A position sensor in a joint motor needs a small gear wheel that turns eight times while the rotor turns nine.

It is driven by a phosphor bronze pinion on the rotor: 24 teeth, module 0.4, 20 degrees, each thinned by 0.04 mm, 1.6 mm wide, with its axis 10.2 mm away. The wheel sits on a brass arbor, on a seat 3.56 mm across and 1.3 mm long, against a head at one end. A bearing lies 0.2 mm beyond the other end of the seat, and the wheel must not rub on it.

Speed is up to 3,000 rpm, with no grease and no load but the bearing's drag. A bare circuit board lies right beside it. The sensor only has to tell steps of 40 degrees apart. We build 1,500 joints a year.

Eight turns for nine of a 24-tooth pinion gives 27 teeth, and 0.4 × (24 + 27) / 2 = 10.2 mm confirms the centre distance.

Acetal runs dry on bronze, and its wear dust doesn't conduct, which matters beside an open board. The wheel is turned and reamed from bar, parted to width and hobbed; a mould wouldn't pay at this number.

It is 1.3 mm wide, the length of the seat, so it stays 0.2 mm clear of the bearing. The plain 3.5 mm bore is 0.06 mm smaller than the seat. Acetal gives enough to take that, and the grip carries the tiny torque without a key.

The teeth are thinned by 0.04 mm, like the pinion's, so the plastic can swell a little without binding. The play is then 0.08 mm at 5.4 mm radius, or 0.8 degrees, far below the 40 that matter.

The part in FreeCAD (millimetres):

```python
"""Encoder wheel."""

import math
import FreeCAD as App
import Part
from FreeCAD import Vector

MODULE, PRESSURE_ANGLE = 0.4, 20
ENCODER_WHEEL_Z = 27
ENCODER_THINNING = 0.04
ENCODER_WHEEL_W = 1.3
ARBOR_SEAT_D = 3.5


def tip_d(teeth):
    return MODULE * (teeth + 2)


def polar(radius, angle):
    return Vector(radius * math.cos(math.radians(angle)), radius * math.sin(math.radians(angle)), 0)


def tooth_flank(teeth, inner_d, outer_d, thinning, points=5):
    """Radius and half angle of a tooth along its involute, from inside to outside."""
    alpha = math.radians(PRESSURE_ANGLE)
    base = MODULE * teeth / 2 * math.cos(alpha)
    at_base = (math.pi / 2 - thinning / MODULE) / teeth + math.tan(alpha) - alpha
    first, last = (math.sqrt(max((d / 2 / base) ** 2 - 1, 0.01)) for d in (inner_d, outer_d))
    rolls = [first + (last - first) * k / (points - 1) for k in range(points)]
    return [(base * math.hypot(1, roll), math.degrees(at_base - roll + math.atan(roll))) for roll in rolls]


def toothed(teeth, thinning):
    """A spur gear's outline with a tooth on +x."""
    root_d, pitch = MODULE * (teeth - 2.5), 360 / teeth
    flank = tooth_flank(teeth, root_d, tip_d(teeth), thinning)
    (foot_r, foot), (tip_r, tip) = flank[0], flank[-1]

    def arc(radius, start, end):
        return Part.Arc(polar(radius, start), polar(radius, (start + end) / 2), polar(radius, end)).toShape()

    edges = []
    for angle in (k * pitch for k in range(teeth)):
        sides = []
        for side in (-1, 1):
            line = Part.makeLine(polar(root_d / 2, angle + side * foot), polar(foot_r, angle + side * foot))
            curve = Part.BSplineCurve()
            curve.interpolate([polar(r, angle + side * half) for r, half in flank])
            sides.append((line, curve.toShape()))
        (line_1, flank_1), (line_2, flank_2) = sides
        edges += [line_1, flank_1, arc(tip_r, angle - tip, angle + tip), flank_2, line_2]
        edges.append(arc(root_d / 2, angle + foot, angle + pitch - foot))
    return Part.Face(Part.Wire(edges))


wheel = toothed(ENCODER_WHEEL_Z, ENCODER_THINNING).extrude(Vector(0, 0, ENCODER_WHEEL_W))
wheel = wheel.cut(Part.makeCylinder(ARBOR_SEAT_D / 2, ENCODER_WHEEL_W + 2, Vector(0, 0, -1)))

result = wheel
Part.show(result)
```
